- Design the end piece that links a spring balancer's pull rod to the lower arm of a large robot.
- Datum: the axis of the arm's pin.
- On the pin sits a spherical roller bearing, 90 mm outside and 38 mm wide. This part holds its outer ring.
- The bearing stands midway between two ears of the arm, 62 mm apart.
- The rod is 63.5 mm across. Its end face lies 125 mm from the datum, square to the pull, with an M36 × 3 thread 62 mm deep in its middle.
- The rod is already in place when this part is fitted, and it must be possible to tighten the joint with a spanner.
- Pull only: 47 to 80 kN, varying each time the arm leans.
- Open to dust and splashes.
- 600 a year.

An 80 kN pull has to pass from a round bearing into a thread, so the part is a ring with a shank. Ductile iron, sand-cast, gives that shape with little to cut away. The eye is then faced and bored on a mill, and the shank is turned and threaded.

The ring is 144 mm across and as wide as the bearing, which leaves 12 mm to each ear. Its two sides of 27 × 38 mm bear 80,000 / 2,052 = 39 MPa. The bore is 0.03 mm under the bearing's size, to grip the outer ring.

A 48 mm collar seats on the rod's end face, and two flats 38 mm apart take the spanner. Behind the thread a relief 31 mm across and 6 mm long lets the threading tool run out. It is the weakest section: 80,000 / 755 = 106 MPa. The shank enters 56 mm, so it cannot touch the bottom of the 62 mm hole.

The part in FreeCAD (millimetres):

```python
"""Rod eye."""

import FreeCAD as App
import Part
from FreeCAD import Vector

LEAD_IN = 1
BEARINGS = {  # name: type, bore, outside, width, grams, interference on the shaft and in the housing
    "Centre gear bearing": ("sealed ball bearing 61830 C3", 150, 190, 20, 1150, 0.02, -0.05),
    "Support bearing": ("sealed spherical roller bearing BS2-2216-2RS", 80, 140, 40, 2400, 0.02, 0.02),
    "Eye bearing": ("sealed spherical roller bearing BS2-2308-2RS C3", 40, 90, 38, 1200, 0.01, 0.03),
    "Front tube bearing": ("taper roller bearing 32934", 170, 230, 38, 4500, 0.04, 0.02),
    "Rear tube bearing": ("taper roller bearing 32928", 140, 190, 32, 2550, 0.01, 0.02),
    "Slow shaft bearing": ("cylindrical roller bearing NJ2207 C3", 35, 72, 23, 410, 0.02, 0.01),
    "Fast shaft bearing": ("cylindrical roller bearing NJ204 C3", 20, 47, 14, 110, 0.01, 0.01),
    "Input bearing": ("cylindrical roller bearing NUP204 C3", 20, 47, 14, 115, 0.01, 0.03),
    "Journal bearing": ("sealed ball bearing 61922 C3", 110, 150, 20, 880, 0.02, -0.05),
}


def housing_seat(name):
    """Diameter and depth of the bore that a bearing is pressed into: ISO 286 K6 to N7."""
    _, _, outside, width, _, _, tight = BEARINGS[name]
    return outside - tight, width


EYE_NECK = 125
EYE_COLLAR = 48
EYE_D = 144
EYE_WIDTH = BEARINGS["Eye bearing"][3]
EYE_THREAD, EYE_SHANK = 36, 56

Y = Vector(0, 1, 0)
outside, width = housing_seat("Eye bearing")
shank, tip = EYE_THREAD / 2, EYE_NECK + EYE_SHANK

eye = Part.makeCylinder(EYE_D / 2, EYE_WIDTH, Vector(0, -EYE_WIDTH / 2, 0), Y)

# Half section (r, z) of the neck, collar and threaded shank
points = [
    (0, 60), (18, 60), (18, 78), (EYE_COLLAR / 2, 92), (EYE_COLLAR / 2, EYE_NECK),
    (15.5, EYE_NECK), (15.5, EYE_NECK + 6), (shank, EYE_NECK + 6),
    (shank, tip - 2.5), (shank - 2.5, tip), (0, tip),
]
profile = Part.makePolygon([Vector(0, r, z) for r, z in points + points[:1]])
stem = Part.Face(profile).revolve(Vector(0, 0, 0), Vector(0, 0, 1), 360)
part = eye.fuse(stem)

# Bearing seat with its lead-in
r = outside / 2
part = part.cut(Part.makeCylinder(r, 2 * width, Vector(0, EYE_WIDTH / 2 - 2 * width, 0), Y))
part = part.cut(Part.makeCone(r, r + LEAD_IN, LEAD_IN, Vector(0, EYE_WIDTH / 2 - LEAD_IN, 0), Y))

# Flats on the collar
for y in (EYE_WIDTH / 2, -EYE_WIDTH / 2 - 10):
    part = part.cut(Part.makeBox(40, 10, 50, Vector(-20, y, 102 - 25)))

result = part.removeSplitter()
Part.show(result)
```
